Learners land hard. This cross-member joins the two skids of a 695 g model helicopter to its frame, near the rear.

Datum: midway between the skid axes; x forward, z up.

- Skids: tubes 5.5 mm across along x, at y = 60 and -60. Each has a 1.8 mm hole straight through it along y, at x = 0, and must be kept from sliding or turning.
- Frame: two flat feet, 2 mm thick, with undersides at z = 41. Their slots, 2.3 mm wide, take screws from above at x = -9.5, y = 21 and -21.
- Load: a landing at five times the weight puts 11 N upward on each skid here, since the rear carries two thirds. Harder ones should bend the part, not break it.
- Damp grass, 5 to 35 °C.
- 5,000 a year.

Energy has to go into bending, so I choose unfilled nylon; glass fibre would make it stiffer and more brittle. One moulded arch carries both skids and both frame screws.

The arch is 4 mm thick and about 9.5 mm wide where it leaves the frame. There 11 N on a 38 mm lever gives 418 N mm, and with a section modulus of about 16 mm³ the stress is some 26 MPa. It narrows toward the skids, where the moment falls.

Damp grass sets that thickness: moist nylon yields at about 40 MPa, and lower still at 35 °C. At 3.2 mm the section modulus would be only about 10 mm³ and the stress 42 MPa, so the arch could stay bent after the 11 N landing. The extra 0.8 mm is on its underside, since the frame feet lie close above it.

Arch and eyes lean back 9.5 mm over the height to meet the frame feet. The mould parts along that lean, and the sections are crowned to either side of it for release.

Each eye is 13 mm long with a 5.6 mm bore, so the skid slides through. A 1.7 mm screw enters from outside, passes the skid's cross hole and bites in a small boss on the inner side, which locks the tube both ways. Two 5 mm bosses under the frame feet take the upper screws.

CAD program (CadQuery, mm):

```python
"""Rear strut. A screw passes through each eye and its skid, into a boss on the inner side."""

import math
import cadquery as cq

SKID_Z = 15
LARGE_PILOT = 1.7
SMALL_PILOT = 1.3
SMALL_CLEAR = 1.8
FRAME_FOOT_Z = 56
FOOT_Y = 21
SKID_Y = 60
SKID_D = 5.5
STRUT_RAKE = 9.5
STRUT_T = 4
STRUT_DROP = 0.4  # the middle of the arch's thickness lies so far inside STRUT_ROWS, which keeps its top clear of the frame feet
STRUT_EYE_D = 8.2
STRUT_EYE_L = 13
SKID_SCREW_L = 10
STRUT_PILOT = 5.1
STRUT_ROWS = [(0, 54.2, 9), (11, 54.2, 9), (22, 54, 9.5), (30, 51, 10), (37.5, 44, 9.5), (45, 35, 8.5), (51.5, 26.5, 7.3), (58.4, 16.8, 6.2)]  # y, z, width


def peg(at, along, d, length):
    """A round boss that stands on a point."""
    return cq.Workplane(cq.Plane(origin=at, normal=along)).circle(d / 2).extrude(length)


STRUT_H = FRAME_FOOT_Z - SKID_Z
STRUT_LEAN = -STRUT_RAKE / STRUT_H


def raked(x, y, z):
    return cq.Vector(x + STRUT_LEAN * z, y, z)


def eye_ring(x, y, d):
    angles = [math.radians(a) for a in range(-90, 270, 30)]
    points = [raked(x, y + d / 2 * math.cos(a), d / 2 * math.sin(a)) for a in angles]
    return cq.Wire.assembleEdges([cq.Edge.makeSpline(points, periodic=True)])


def make_front_strut():
    """The origin lies between the eyes. Arch and eyes are crowned along the raked parting line."""
    path = [(-y, z - SKID_Z, w) for y, z, w in STRUT_ROWS[:0:-1]] + [(y, z - SKID_Z, w) for y, z, w in STRUT_ROWS]
    sections = []
    for k, (y, z, width) in enumerate(path):
        before, after = path[max(k - 1, 0)], path[min(k + 1, len(path) - 1)]
        out = cq.Vector(0, before[1] - after[1], after[0] - before[0]).normalized()
        corners = [(a, b * STRUT_T / 2 - STRUT_DROP) for a, b in ((0, 1), (0.5, 0.7), (0.5, -0.7), (0, -1), (-0.5, -0.7), (-0.5, 0.7))]
        sections.append(cq.Wire.makePolygon([raked(a * width, y + b * out.y, z + b * out.z) for a, b in corners], close=True))
    strut = cq.Workplane(obj=cq.Solid.makeLoft(sections))
    for side in (-1, 1):
        rings = [eye_ring(x, side * SKID_Y, d)
                 for x, d in ((-STRUT_EYE_L / 2, STRUT_EYE_D - 0.4), (0, STRUT_EYE_D), (STRUT_EYE_L / 2, STRUT_EYE_D - 0.4))]
        foot = raked(0, side * FOOT_Y, STRUT_H)
        strut = (
            strut.union(cq.Workplane(obj=cq.Solid.makeLoft(rings, True)))
            .cut(peg((-10, side * SKID_Y, 0), (1, 0, 0), SKID_D + 0.1, 20))
            .union(peg(foot, (0, 0, -1), 5, STRUT_PILOT + 1))
            .cut(peg(foot, (0, 0, -1), LARGE_PILOT, STRUT_PILOT))
        )
    return strut


SKID_BOSS = SKID_SCREW_L - STRUT_EYE_D / 2 + 0.3

strut = make_front_strut()
for side in (-1, 1):
    strut = (
        strut.union(peg((0, side * (SKID_Y - SKID_D / 2 - 0.1), 0), (0, -side, 0), 3.8, SKID_BOSS - SKID_D / 2 - 0.1))
        .cut(peg((0, side * SKID_Y, 0), (0, -side, 0), SMALL_PILOT, SKID_BOSS))
        .cut(peg((0, side * SKID_Y, 0), (0, side, 0), SMALL_CLEAR, STRUT_EYE_D))
    )

result = strut
```
